Where a chip conveyor's casing turns from its climb to the level, each side needs a guard between the chips and the side chain, which also holds up the curved cover. All radii are from the bend's centre, over an arc of 60°. A shoulder over the chain has its top at 277 mm and its inner edge 94 mm from the belt's centreline. The cover's underside is at 321 mm, on a separate curved flange that meets the guard's outer face. Belt pins run at 249 mm, at 25 mm/s, with wings 19 mm high whose inner faces are 97 mm from the centreline. Wet chips rub along the guard. With one on each side, 600 are needed a year.

The guard lies in a plane parallel to the belt's side, so the curve can be cut in the flat and nothing needs bending. A laser-cut arc of 3 mm S235 does it.

Its outer edge is at radius 321, level with the cover's underside. The inner edge is at 265, which is 12 mm below the shoulder's top. The wings reach about 268, so the guard laps them by 3 mm and chips can't slide straight into the chain.

The sheet lies between 91 and 94 mm from the centreline, against the shoulder's edge and 3 mm clear of the wings. I don't fold a flange on the top edge: a brake can't follow the arc, and the separate curved flange already seats the cover.

The part in FreeCAD (millimetres):

```python
"""Neck riser, drawn about the bend's centre. y = 0 is the middle of the sheet, 92.5 mm from the belt's centreline."""

import FreeCAD as App
import Part
from FreeCAD import Vector

WALL = 3
DEPTH = 102
INCLINE = 60
CURVE_R = 175  # inside radius of the neck (upper curve) and the knee (lower curve)
RISER_H = 44
RISER_SKIRT = 12
OUTER_R = CURVE_R + DEPTH

start = OUTER_R - RISER_SKIRT
end = OUTER_R + RISER_H
width = WALL

section = Part.Face(Part.makePolygon([
    Vector(0, -width / 2, start),
    Vector(0, width / 2, start),
    Vector(0, width / 2, end),
    Vector(0, -width / 2, end),
    Vector(0, -width / 2, start),
]))
piece = section.revolve(Vector(0, 0, 0), Vector(0, 1, 0), INCLINE)

result = piece
Part.show(result)
```
